- Holds a slim upright rod on the top plate of a small drone; the rod carries a compass.
- Datum: the plate's upper face at the rod's axis, z up, x to the right.
- Plate: 1.6 mm glass-epoxy with four M2.5 threads on a radius of 9.5 mm, at 45 degrees to x. The screws have 4.5 mm heads and are 8 mm long. An opening in the plate begins 23 mm ahead of the axis.
- Rod: 4 mm across, lower end at z = 5. It has a 1.5 mm cross hole along x at z = 7.5, for a spring pin 8 mm long that keeps the compass from turning.
- The rod's sawn end may vary by a few tenths.
- Worst load: a 30 N sideways knock at z = 73.
- Outdoor use in dry air; 1,000 needed a year.

The knock makes 30 N x 73 mm = 2,190 N mm at the plate, so the foot needs a broad flange and a deep socket. I turn it from 6061-T6 bar and drill it in a jig.

The flange is 26 mm across and 4 mm thick. That gives the screw heads a full seat between the boss and the rim. If the foot tips about its rim, the two far screws, 19.7 mm away, pull about 56 N each.

The boss is 8 mm across and 14 mm high, with a small cone at its root. Its weakest section is at the cross hole, where the stress is about 60 MPa against a yield of about 276.

The bore is 4.1 mm, with room for adhesive, and 9.5 mm deep. The rod enters only 9 mm. The spare 0.5 mm lets the pin alone set the rod's height, whatever the saw leaves.

The model, in CadQuery:

```python
"""Mast foot."""

import cadquery as cq

M25_CLEAR = 2.7
EDGE = 0.3  # break of the outer edges
MAST_BORE = 4.1
MAST_SOCKET = 9
MAST_END_ROOM = 0.5  # under the rod's sawn end, so that the cross pin alone sets the rod's depth
MAST_BORE_L = MAST_SOCKET + MAST_END_ROOM
FOOT_D, FOOT_T, FOOT_BOSS_D, FOOT_H, FOOT_SCREW_R = 26, 4, 8, 14, 9.5
HEAD_CONE_D = 11
CROSS_PIN_D = 1.5
CROSS_PIN_IN = 2.5
FOOT_PIN_Z = FOOT_H - MAST_SOCKET + CROSS_PIN_IN


def turned(profile):
    """A solid of revolution about z through points (radius, z)."""
    return cq.Workplane("XZ").polyline(profile).close().revolve(360, (0, 0), (0, 1))


def cross_holes(*heights):
    """Holes along x for the mast's cross pins."""
    return (
        cq.Workplane("YZ")
        .pushPoints([(0, z) for z in heights])
        .circle(CROSS_PIN_D / 2)
        .extrude(HEAD_CONE_D / 2, both=True)
    )


r, boss, bore = FOOT_D / 2, FOOT_BOSS_D / 2, MAST_BORE / 2
foot = turned([
    (0, 0), (r - EDGE, 0), (r, EDGE), (r, FOOT_T - EDGE), (r - EDGE, FOOT_T),
    (boss + 1.5, FOOT_T), (boss, FOOT_T + 1.5), (boss, FOOT_H - EDGE),
    (boss - EDGE, FOOT_H), (bore, FOOT_H), (bore, FOOT_H - MAST_BORE_L), (0, FOOT_H - MAST_BORE_L),
])
screw_holes = (
    cq.Workplane("XY")
    .polarArray(FOOT_SCREW_R, 45, 360, 4)
    .circle(M25_CLEAR / 2)
    .extrude(FOOT_T)
)
foot = foot.cut(screw_holes).cut(cross_holes(FOOT_PIN_Z))

result = foot
```
